Central pinion for both stages of a small planetary reducer; 500 a year.

- Mates: planets with 24 teeth, module 0.6, 20° pressure angle, 8 mm wide, on a circle of 12.6 mm radius. There are three in the first stage and four in the second.
- Shaft end: 5.92 mm in diameter and 8 mm long, with two flats 4.52 mm apart.
- Torque: up to 1.7 N m in the second stage, in both directions.
- Speed: up to 4,200 rpm in the first stage.
- Axial room: 8.5 mm.
- Greased and enclosed; it should last eight years of frequent starts.

The centre distance fixes the teeth: 2 × 12.6 / 0.6 = 42, less the planet's 24, leaves 18. The gear is as wide as the planets, 8 mm.

In the second stage four meshes share 1.7 N m at a 5.4 mm radius, 79 N each. With a form factor of 0.3 the root stress is 79 / (8 × 0.6 × 0.3) = 55 MPa. Frequent starts make wear the greater concern, so the material is 16MnCr5, hobbed and case-hardened to 58 HRC. The case is only 0.15 mm deep, which keeps a tough core in teeth under 1 mm thick.

The torque enters through a broached 6 mm bore with flats 4.6 mm apart. That leaves 1.65 mm of metal under the tooth roots, where a keyway would cut deep. The 0.08 mm of play on the shaft takes adhesive, so the gear doesn't rattle when the drive reverses.

CAD program (build123d, mm):

```python
"""Sun gear."""

import math
from build123d import *

SUN_BORE = 6
SUN_FLATS = 4.6
GEAR_M = 0.6
SUN_TEETH = 18
GEAR_W = 8
GEAR_PLAY = 0.04
SUN_TURN = 180 / SUN_TEETH


def flank(module, teeth, backlash, addendum=1.0, dedendum=1.25, shift=0.0):
    """Five points from root to tip on the upper flank of a 20 degree involute tooth that stands on +x."""
    pitch, angle, points = module * teeth / 2, math.radians(20), []
    for k in range(5):
        r = pitch + module * (k * (addendum + dedendum) / 4 - dedendum + shift)
        roll = math.acos(min(1, pitch * math.cos(angle) / r))
        half = (module * (math.pi / 2 + 2 * shift * math.tan(angle)) - backlash) / (2 * pitch) + math.tan(angle) - angle - math.tan(roll) + roll
        points.append((r * math.cos(half), r * math.sin(half)))
    return points


def gear(teeth, points, root_r=0.0):
    """The sketch of a gear with that flank and a tooth on +x; root_r is the fillet that the hob leaves."""
    root, _, middle, _, tip = points
    with BuildSketch() as tooth:
        with BuildLine():
            ThreePointArc(root, middle, tip)
            Line((0, 0), root)
            mirror(about=Plane.XZ)
            Line(tip, (tip[0], -tip[1]))
        make_face()
    with BuildSketch() as wheel:
        Circle(math.hypot(*root))
        with PolarLocations(0, teeth):
            add(tooth.sketch)
        if root_r:
            fillet(wheel.vertices().filter_by(lambda v: math.hypot(v.X, v.Y) < math.hypot(*middle)), root_r)
    return wheel.sketch


def sun_bore():
    """Its flats lie along x once the sun is turned into mesh."""
    with BuildSketch() as bore:
        Circle(SUN_BORE / 2)
        Rectangle(2 * SUN_BORE, SUN_FLATS, rotation=-SUN_TURN, mode=Mode.INTERSECT)
    return bore.sketch


def spur_gear(teeth, bore):
    with BuildPart() as wheel:
        extrude(gear(teeth, flank(GEAR_M, teeth, GEAR_PLAY), 0.38 * GEAR_M), GEAR_W)
        Hole(bore / 2)
        chamfer(wheel.edges().filter_by(GeomType.CIRCLE).filter_by(lambda e: e.is_closed), 0.3)
    return wheel.part


with BuildPart() as sun:
    add(spur_gear(SUN_TEETH, SUN_FLATS))
    extrude(sun_bore(), GEAR_W, mode=Mode.SUBTRACT)

result = sun.part
```
